A folding drone's front left rotor hangs on this arm, which swings 121.9° on a vertical pin. Datum: pin axis, x toward the motor, y toward the nose when open, z from the ground; mm.

- Pin: 3.96 diameter. Thrust washer top: z 16.7. Cam plate above: z 31.4.
- Detent: a sprung cam presses down at z 25, two lobes 0.7 high out to radius 4.6, lying 62° from x when open and 4° when folded. Its guide is 9.85 across.
- Body stop: x 10.2, nose side, 137 N.
- Motor: axis x 93, face z 36.3, base 17 across, four M2 on a 12 circle; bell 21 across from 3.3 above the face.
- Cover from below: 1.7 screws at (26, 0.6), (62, 0.6), (100.9, −0.4).
- Body opening passes a bar 8.2 wide.
- Inside: three 1.1 wires, a lamp pair, an antenna lead.
- Loads at the motor: 2.2 N thrust, 15 N from a hand. A landing pushes up with 15 N through the cover's foot at (91.5, 7.3), which also twists the arm by 110 N mm.
- 50,000 a year.

Stiffness at low weight, and a bore that wears well on steel, point to PA6 with 30% glass. It is moulded as a channel open below, so the wires are laid in and no core has to run along the arm. The channel's walls are 1.2 mm; those round the motor cup and the cam's bore thin to about 1 mm toward the top.

An open channel twists easily, so six pairs of crossed ribs hang under its back. They stop short of the cover and leave the wires a way beneath.

The knuckle is solid round the pin and reamed to 4 mm. Above that a 10 mm bore takes the cam and its guide. The notches in its floor lie 4.5° beyond each end of the swing, so the cam keeps pushing the arm against its stop. A rib across the channel backs the wall where the stop bears.

Below, the knuckle narrows to an 8 mm hub, and the wires pass round it.

The motor sits 7.7 mm deep in a cup with 0.4 mm round the bell. Slots in the 1.5 mm floor let air through.

The part in CadQuery (millimetres):

```python
"""Front left arm."""

import math
import cadquery as cq

SIDES = (1, -1)
WALL = 1.2
BOSS_DRAFT = 0.6  # on bosses, ribs and bores
TIGHT_ROUND = 0.4
PILOT = 0.8  # of a thread-forming screw's diameter
BOSS = 3.6  # round the small screws
LEAD_IN = 0.3
SMALL_SCREW = 1.7
PIN_BORE = 4
KNUCKLE_R, KNUCKLE_BORE, KNUCKLE_HUB = 6.2, 5, 8  # the bore's radius and the hub in the front one
WASHER = 0.8
LOWER_CHEEK = 15.9
PLATE_Z = 31.4
PLATE_ANGLE = 257
CAM_THICK = 1.4
LOBE_HEIGHT, LOBE_FOOT, LOBE_TIP, LOBE_TO = 0.7, 3, 0.5, 4.8  # the widths at its outer end; midway along it the flanks rise 37 degrees
PRELOAD, CAM_LIFT = 4.5, 0.23  # each notch lies so many degrees beyond its stop, and the cam rests so far up its flank
SPRING_FITTED = 6.3
FRONT_STOP = 10.2
STOREY_TOP, EXIT_ROUND = 20.8, 1  # of the wire way round the front knuckle's hub

ANGLE = -41  # from +x, open
FOLD = 121.9  # its swing toward the tail
LENGTH = 93  # from the pin to the motor
HALF = 4.1  # half its width
TOP = ((-9, 31.1), (12, 31.1), (80, 44))  # its back: along, height
RIM = ((-20, 18.6), (10, 18.6), (76, 32.6), (82.5, 21.2), (120, 21.2))  # its lower edge, on which the cover lies
SCREWS = (26, 62)  # of the cover, along the bar
BRACES = (18.5, 33, 40.3, 47.7, 55, 69.5)  # its crossed ribs, along the bar
HEAD, CUP = TOP[0][1], TOP[-1][1]
FOOT, SOLE = RIM[0][1], RIM[-1][1]
REAR_FOOT = 34.3  # the underside of the rear knuckle

ARM_DRAFT, ARM_BEVEL, ARM_FLARE, RIM_ROUND = 0.7, 0.9, 8, 4
BRACE_THICK, BRACE_DEPTH, BRACE_ANGLE = 0.9, 5, 40  # the crossed ribs under an arm's back
CUP_R, CUP_BORE, CUP_DEPTH, CUP_FLOOR, CUP_LIP = 12.25, 10.9, 7.7, 1.5, 0.4
COVER_SCREW_SIDE, COVER_BOSS, CUP_SCREW = -0.6, 2.4, 7.9
CUP_VENT_AT = 9.6
VENT_WIDTH = 1.4
LAMP_LIFT = 2.4
LAMP_THICK = 0.8
LAMP_Y = 0.4
MOTOR_CIRCLE = 12

NOTCHED_FACE = REAR_FOOT - CAM_LIFT - SPRING_FITTED - 2 * CAM_THICK - CAM_LIFT  # the floor of the bore in the front knuckle


def tan(degrees):
    return math.tan(math.radians(degrees))


def height(profile, along):
    """The height of a profile of straight runs."""
    (a, low), (b, high) = next((run for run in zip(profile, profile[1:]) if along <= run[1][0]), profile[-2:])
    return low + (high - low) * (min(along, b) - a) / (b - a)


def outside_corner(body, edge, least=60):
    """Whether a body's faces turn outward by more than least at an edge."""
    faces = edge.ancestors(body, "Face").Faces()
    if len(faces) != 2:
        return False
    middle = edge.positionAt(0.5)
    first, second = (face.normalAt(middle).normalized() for face in faces)
    return math.degrees(first.getAngle(second)) > least and not body.isInside(middle + (first - second) * 0.01)


def post(d, root, tip, draft=BOSS_DRAFT, at=(0, 0)):
    """A drafted boss, or the hole that a core pin leaves: d across at the height tip, wider toward the height root."""
    tall = abs(tip - root)
    cone = cq.Solid.makeCone(d / 2 + tall * tan(draft), d / 2, tall, cq.Vector(*at, root), cq.Vector(0, 0, tip - root))
    return cq.Workplane(obj=cone)


def block(width, length, root, tip, draft=BOSS_DRAFT):
    """A drafted block or pocket: width x length at the height tip, wider toward the height root."""
    grown = 2 * abs(tip - root) * tan(draft)
    return (
        cq.Workplane("XY", origin=(0, 0, root))
        .rect(width + grown, length + grown)
        .workplane(offset=tip - root)
        .rect(width, length)
        .loft(ruled=True)
    )


def arm_plan(inset):
    """The bar and the cup with the flares between them, drafted upward."""
    grown = 8 * tan(ARM_DRAFT) - inset
    half, cup, flare = HALF + grown, CUP_R + grown, ARM_FLARE + inset
    back = math.sqrt((cup + flare) ** 2 - (half + flare) ** 2)  # from the cup's centre to the flare's
    share = cup / (cup + flare)
    x, y = LENGTH - back * share, (half + flare) * share
    return (
        cq.Workplane("XY", origin=(0, 0, FOOT - 8))
        .moveTo(0, -half)
        .lineTo(LENGTH - back, -half)
        .tangentArcPoint((x, -y), relative=False)
        .threePointArc((LENGTH + cup, 0), (x, y))
        .tangentArcPoint((LENGTH - back, half), relative=False)
        .lineTo(0, half)
        .close()
        .extrude(36, taper=ARM_DRAFT)
    )


def arm_roof(inset):
    """The arm's back, with a bevel along each edge that runs out in the flare; the channel inside has none."""
    flat = HALF - ARM_BEVEL - 0.25
    rows = [(TOP[0][0], flat), (TOP[1][0], flat), (LENGTH - 18, flat), (TOP[2][0], flat + 2.5), (LENGTH - 9, 15), (LENGTH + 15, 15)]
    sections = []
    for along, half in rows:
        z, half = height(TOP, along) - inset, half + inset
        outline = [(half, z), (-half, z), (-half - 36, z - 36), (half + 36, z - 36)]
        sections.append(cq.Wire.makePolygon([cq.Vector(along, *point) for point in outline], close=True))
    return cq.Workplane(obj=cq.Solid.makeLoft(sections, True))


def under_arm():
    """All that lies below the arm's rim."""
    return (
        cq.Workplane("XZ")
        .polyline([*RIM, (RIM[-1][0], -10), (RIM[0][0], -10)])
        .close()
        .extrude(30, both=True)
        .edges(cq.selectors.BoxSelector((0, -1, 0), (100, 1, 50)))
        .fillet(RIM_ROUND)
    )


def notches():
    """One pair for the open arm and one for the folded"""
    sections = []
    for along in (PIN_BORE / 2 - 0.2, LOBE_TO + 0.1):
        foot, tip = (width / 2 * along / LOBE_TO for width in (LOBE_FOOT, LOBE_TIP))
        low = NOTCHED_FACE - LOBE_HEIGHT
        outline = [(-foot, NOTCHED_FACE), (foot, NOTCHED_FACE), (tip, low), (-tip, low)]
        sections.append(cq.Wire.makePolygon([cq.Vector(along, *point) for point in outline], close=True))
    notch = cq.Workplane(obj=cq.Solid.makeLoft(sections, True))
    cuts = cq.Workplane()
    for swing in (-PRELOAD, FOLD + PRELOAD):
        for turn in (0, 180):
            cuts = cuts.union(notch.rotate((0, 0, 0), (0, 0, 1), PLATE_ANGLE - ANGLE - swing + turn))
    return cuts


def cam_bore():
    """The front knuckle's room for the lower cam, the spring and the cam plate's prongs."""
    return post(2 * KNUCKLE_BORE, PLATE_Z + 0.5, NOTCHED_FACE)


def motor_pocket():
    return post(2 * CUP_BORE, CUP + 1, CUP - CUP_DEPTH, at=(LENGTH, 0)).edges("<Z").fillet(CUP_FLOOR / 2)


def wire_window():
    """From the channel into the motor's pocket."""
    return block(5.6, 4.8, CUP - CUP_DEPTH - 2, CUP - CUP_DEPTH + 3, 3).translate((LENGTH - 11.6, 0, 0))


def wire_exit():
    """Where the wires leave the arm for the body: round the front knuckle's hub"""
    return (
        cq.Workplane("XY", origin=(0, 0, FOOT - 1))
        .polyline([(-8, -8), (0, -8), (0, -2), (10, -2), (10, 8), (-8, 8)])
        .close()
        .extrude(STOREY_TOP - FOOT + 1, taper=3)
        .edges(">Z")
        .fillet(EXIT_ROUND / 2)
    )


def cover_screws():
    """Each screw of an arm's cover: along, across, and the height at which the arm's boss ends."""
    along_bar = [(along, COVER_SCREW_SIDE, round(height(RIM, along) + COVER_BOSS, 1)) for along in SCREWS]
    return [*along_bar, (LENGTH + CUP_SCREW, LAMP_Y, SOLE + LAMP_LIFT + LAMP_THICK)]


def braces():
    """Crossed ribs under the arm's back keep its open channel from twisting; the wires run beneath them"""
    length = 2 * (HALF - 0.7) / math.sin(math.radians(BRACE_ANGLE))
    ribs = cq.Workplane()
    for along in BRACES:
        rib = block(length, BRACE_THICK, CUP, height(TOP, along) - BRACE_DEPTH - 1)
        for side in SIDES:
            ribs = ribs.union(rib.rotate((0, 0, 0), (0, 0, 1), side * BRACE_ANGLE).translate((along, 0, 0)))
    below = (
        cq.Workplane("XZ")
        .polyline([*((along, z - BRACE_DEPTH) for along, z in TOP[::-1]), (TOP[0][0], 0), (TOP[-1][0], 0)])
        .close()
        .extrude(10, both=True)
    )
    return ribs.cut(below)


def arm_form(inset):
    """The bar and the cup as one solid, inset from their skin."""
    return arm_plan(inset).intersect(arm_roof(inset))


def rib_tips(x):
    return height(TOP, x) - 3 if BRACES[0] - 6 < x < BRACES[-1] + 5 else height(RIM, x) + 3.6


def arm_room():
    """The channel inside the arm, round its bosses and ribs."""
    room = (
        arm_form(WALL)
        .cut(post(2 * KNUCKLE_R - 0.6, 60, FOOT - 9))
        .cut(post(2 * CUP_R - 0.4, 60, CUP - CUP_DEPTH - CUP_FLOOR, at=(LENGTH, 0)))
    )
    for along, across, z in cover_screws():
        room = room.cut(post(BOSS, 60, z, at=(along, across)))
        tie = (along, across - 2, 0) if along < LENGTH else (along + 2.4, across, 0)
        room = room.cut(block(2.4, 2.4, 60, z + 0.2).translate(tie))  # ties the boss to the wall
    room = room.cut(braces())
    room = room.cut(block(2, 12, HEAD, STOREY_TOP + 1.6).translate((FRONT_STOP, 0, 0)))  # backs the wall where it meets its stop
    body = room.val()
    edges = [
        edge
        for edge in body.Edges()
        if edge.BoundingBox().zmax > rib_tips(edge.positionAt(0.5).x) and outside_corner(body, edge)
    ]
    return room.newObject(edges).fillet(TIGHT_ROUND)


def arm_shell():
    """An arm of the right side: a channel that is open below, between its knuckle and its motor cup."""
    shell = (
        arm_form(0)
        .union(post(2 * KNUCKLE_R - 0.25, FOOT - 1, HEAD))
        .cut(arm_room())
        .cut(under_arm())
        .cut(motor_pocket())
        .cut(wire_window())
        .cut(wire_exit())
        .cut(cam_bore())
        .union(post(KNUCKLE_HUB, STOREY_TOP + 0.5, LOWER_CHEEK + WASHER))  # stands on the thrust washer
        .cut(notches())
        .cut(cq.Workplane("XY", origin=(0, 0, LOWER_CHEEK)).circle(PIN_BORE / 2).extrude(HEAD - LOWER_CHEEK))
        .cut(post(PIN_BORE - 0.1, NOTCHED_FACE, NOTCHED_FACE - LEAD_IN, draft=45))
    )
    floor = cq.Workplane("XY", origin=(LENGTH, 0, CUP - CUP_DEPTH - 2))
    shell = (
        shell.cut(post(2 * CUP_BORE, CUP + 0.1, CUP - CUP_LIP, draft=45, at=(LENGTH, 0)))
        .cut(floor.circle(5 / 2).extrude(3))
        .cut(floor.polarArray(MOTOR_CIRCLE / 2, 45, 360, 4).circle(2.2 / 2).extrude(3))
    )
    for side in SIDES:
        vent = cq.Workplane("XY", origin=(LENGTH, side * CUP_VENT_AT, CUP - CUP_DEPTH - 2)).rect(5, VENT_WIDTH).extrude(3)
        shell = shell.cut(vent.edges("|Z").fillet(0.6))
    for along, across, z in cover_screws():
        shell = shell.cut(post(PILOT * SMALL_SCREW - 0.1, z, z + 5.4, at=(along, across)))
    return shell


result = arm_shell().mirror("XZ")
```
